- Keeps a coarse air filter from sliding endways behind the intake grille of an air shower. One at each end, 600 a year.
- Datum: middle of the grille panel's back face; x along the filter, mm.
- Filter: a framed panel 745 x 375 x 21 that lies flat on the grille's back, 745 along x. It weighs about 0.7 kg.
- Two rails hold its long edges and carry its weight; the short edges are free.
- The grille's slots end at x ±344 and must stay open.
- Fixed seats for the grille panel's edges begin at x ±400, 13.8 behind the sheet.
- The filter is lifted out and put back by hand every few months, and should drop in without force.
- Room air, indoors.

Little force acts here: the rails carry the filter, and the stop only meets a 0.7 kg frame that is pushed sideways. A short angle is enough, in 1.2 mm DC01, laser cut, folded once, welded to the grille and powder coated with it.

The upright leg is 21 high, as deep as the filter's frame, so it meets nearly the frame's whole depth and stands no farther into the housing than the filter does. Both stops are welded on with their flat faces at x ±374.5, 2 mm from the frame. A gap of 0.4 mm would be too little for the filter to drop in without force: a fold 1° out leans the leg by 0.37 mm over its height, the powder coat takes about 0.1, and the place of the weld and the length of the filter vary as well. The 2 mm leave about 1.5 for those two, and a filter pushed against one stop still reaches 26 mm past the slots at its other end.

The 20 mm foot points away from the filter, because a foot underneath would lift the frame off the grille. It ends at x 394.5, 5.5 mm before the panel's edge seats, and covers no slot.

At 120 long it meets only the middle of the 375 edge, which is enough to locate a stiff frame.

The model, in CadQuery:

```python
"""Prefilter stop, in its own axes: x along the fold from mid length, y toward the filter from the flat face, z off the grille's back."""

import cadquery as cq

T = 1.2
FLANGE = 20  # spot-welded laps
PREFILTER = (745, 375, 21)
PREFILTER_STOP = 120  # welded on with its flat face 2 from the filter's frame

length = PREFILTER_STOP
height = PREFILTER[2]
t = T

result = (
    cq.Workplane("YZ")
    .polyline([(-FLANGE, 0), (0, 0), (0, height), (-t, height), (-t, t), (-FLANGE, t)])
    .close()
    .extrude(length / 2, both=True)
    # inside and outside of the bend
    .edges(cq.selectors.NearestToPointSelector((0, -t, t)))
    .fillet(t)
    .edges(cq.selectors.NearestToPointSelector((0, 0, 0)))
    .fillet(2 * t)
)
```
